We need a lid that closes a toggle switch's insulating case and hangs the whole switch from its mounting bushing. It must also earth through that bushing.

Datum: middle of the case's flat rim, z towards the panel, x lengthwise. The case's end faces are at x ±16.05, with top edges rounded 0.7 mm. Lips 16.8 mm apart run along both sides. Ledges to hook under lie at z −11.6, from x ±13.7 outward, with 0.5 mm edge radii.

The bushing's 11.9 mm shoulder sits at z 1.2. Its 9.9 mm tubular foot passes through and is swaged out below to a ring 11.6 mm across and 0.5 mm thick.

Loads: 2 N m of nut torque about the bushing; 40 N sideways on the case, 24.6 mm below the shoulder, or 50 N down on it, 9 mm to one side; 14 N from a spring inside. Dry, indoors. 250,000 a year.

Closing, hanging and earthing in one piece points to sheet steel. I use 0.6 mm DC01, blanked, embossed and folded, then zinc-plated.

A round boss, 0.6 mm high, lifts the seat to z 1.2. Its flat top is 13.2 mm across, so the whole shoulder bears, and the hollow beneath takes the swaged ring. The hole has 24 serrations, 10.0 to 10.8 mm across. Brass driven into them resists about 24 × 0.4 × 0.6 × 5.2 × 200 MPa = 6 N m.

At 16.5 mm wide, the cover has 0.15 mm of play at each lip. Its end flaps finish in four tabs, 4.4 mm wide, which leave the press straight and are folded under the ledges at assembly. Set at the corners, 14.3 mm from the cover's far edge, two tabs take 40 × 23.4 / 14.3 = 65 N from the side push.

Four ribs, 0.4 mm high, stiffen the plate. It is still thin, and I expect a few hundredths of a millimetre of set under that push.

The model, in CadQuery:

```python
"""Cover. Origin in the middle of the underside. The tabs leave the press straight and are folded under the case."""

from math import cos, hypot, radians, sin, tan
import cadquery as cq

CASE_L = 33.0
CASE_H = 18.7
STEP_H = 6.0
CORNER_R = 1.3
LIP_OUT = 0.3
LIP_STEP = 0.5
COVER_T, COVER_W = 0.6, 16.5
BOSS_D, BOSS_H, BOSS_SLOPE = 14.6, 0.6, 40
RIB_R, RIB_H, RIB_Y, RIB_END = 1.5, 0.4, 4.5, 14.2
RIB_LEFT, RIB_RIGHT, RIB_TURN = -9.8, 11.6, -0.4  # inner ends of the two rear ribs
TAB_W, TAB_L, TAB_R = 4.4, 2.0, 0.5
FOOT_D = 9.9
FOOT_PLAY = 0.1
SERRATION_D = 10.8
SERRATIONS = 24
RIM_H = CASE_H - COVER_T
LEDGE_H = STEP_H + LIP_STEP
FLAP_X = CASE_L / 2 - LIP_OUT
FLAP_H = RIM_H - LEDGE_H
TAB_FLAT = TAB_L - TAB_R + radians(90) * (TAB_R + COVER_T / 2)
HOLE_D = FOOT_D + FOOT_PLAY


def sind(a):
    return sin(radians(a))


def cosd(a):
    return cos(radians(a))


def tand(a):
    return tan(radians(a))


def teeth(count, root_d, crest_d):
    """The outline of straight teeth with a flat crest."""
    return [(d / 2 * cosd((k + part) * 360 / count), d / 2 * sind((k + part) * 360 / count))
            for k in range(count) for d, part in ((crest_d, -0.15), (crest_d, 0.15), (root_d, 0.5))]


SERRATED_HOLE = teeth(SERRATIONS, HOLE_D, SERRATION_D)


def cover_form(depth, drop):
    """All that lies under the cover's outer face (depth 0) or its inner face (depth COVER_T)."""
    rib_z = COVER_T + RIB_H - RIB_R
    ribs = [((-RIB_END, -RIB_Y), (RIB_END, -RIB_Y)), ((-RIB_END, RIB_Y), (RIB_LEFT, RIB_Y)),
            ((RIB_LEFT, RIB_Y), (RIB_LEFT, RIB_TURN)), ((RIB_RIGHT, RIB_Y), (RIB_END, RIB_Y))]
    boss_r = BOSS_D / 2 - depth * tand(BOSS_SLOPE / 2)
    form = (
        cq.Workplane("XY", origin=(0, 0, -drop))
        .box(2 * (FLAP_X + COVER_T - depth), CASE_L, drop + COVER_T - depth, centered=(True, True, False))
        .edges("|Y and >Z")
        .fillet(CORNER_R - depth)
    )
    boss = cq.Solid.makeCone(boss_r, boss_r - BOSS_H / tand(BOSS_SLOPE), BOSS_H,
                             pnt=cq.Vector(0, 0, COVER_T - depth))
    form = form.union(cq.Workplane(obj=boss))
    r = RIB_R - depth
    for start, end in ribs:
        run = (end[0] - start[0], end[1] - start[1], 0)
        length = hypot(run[0], run[1])
        plane = cq.Plane(origin=(start[0], start[1], rib_z), xDir=run, normal=(0, 0, 1))
        rib = (
            cq.Workplane(plane)
            .moveTo(-r, 0)
            .threePointArc((-r * cosd(45), r * sind(45)), (0, r))
            .lineTo(length, r)
            .threePointArc((length + r * cosd(45), r * sind(45)), (length + r, 0))
            .close()
            .revolve(360, (0, 0, 0), (1, 0, 0))
        )
        form = form.union(rib)
    return form


folded = True

bend_z = TAB_R - FLAP_H
drop = -bend_z if folded else TAB_FLAT - bend_z
outer, inner = cover_form(0, drop), cover_form(COVER_T, drop)
cover = (
    outer.cut(inner)
    .intersect(cq.Workplane("XY").box(2 * CASE_L, COVER_W, 2 * CASE_H))
    .cut(cq.Workplane("XY").polyline(SERRATED_HOLE).close().extrude(BOSS_H + COVER_T))
)
if folded:
    bend_x = FLAP_X - TAB_R
    bend_r = TAB_R + COVER_T
    tabs = (
        cq.Workplane("XZ", origin=(0, COVER_W / 2, 0))
        .moveTo(FLAP_X, bend_z)
        .lineTo(FLAP_X + COVER_T, bend_z)
        .threePointArc((bend_x + bend_r * cosd(45), bend_z - bend_r * sind(45)), (bend_x, bend_z - bend_r))
        .lineTo(FLAP_X - TAB_L, -FLAP_H - COVER_T)
        .lineTo(FLAP_X - TAB_L, -FLAP_H)
        .lineTo(bend_x, -FLAP_H)
        .threePointArc((bend_x + TAB_R * cosd(45), bend_z - TAB_R * sind(45)), (FLAP_X, bend_z))
        .close()
        .extrude(TAB_W)
        .mirror("YZ", union=True)
        .mirror("XZ", union=True)
    )
    cover = cover.union(tabs)
else:
    cover = cover.cut(
        cq.Workplane("XY", origin=(0, 0, bend_z - CASE_H))
        .box(2 * CASE_L, COVER_W - 2 * TAB_W, CASE_H, centered=(True, True, False))
    )

result = cover
```
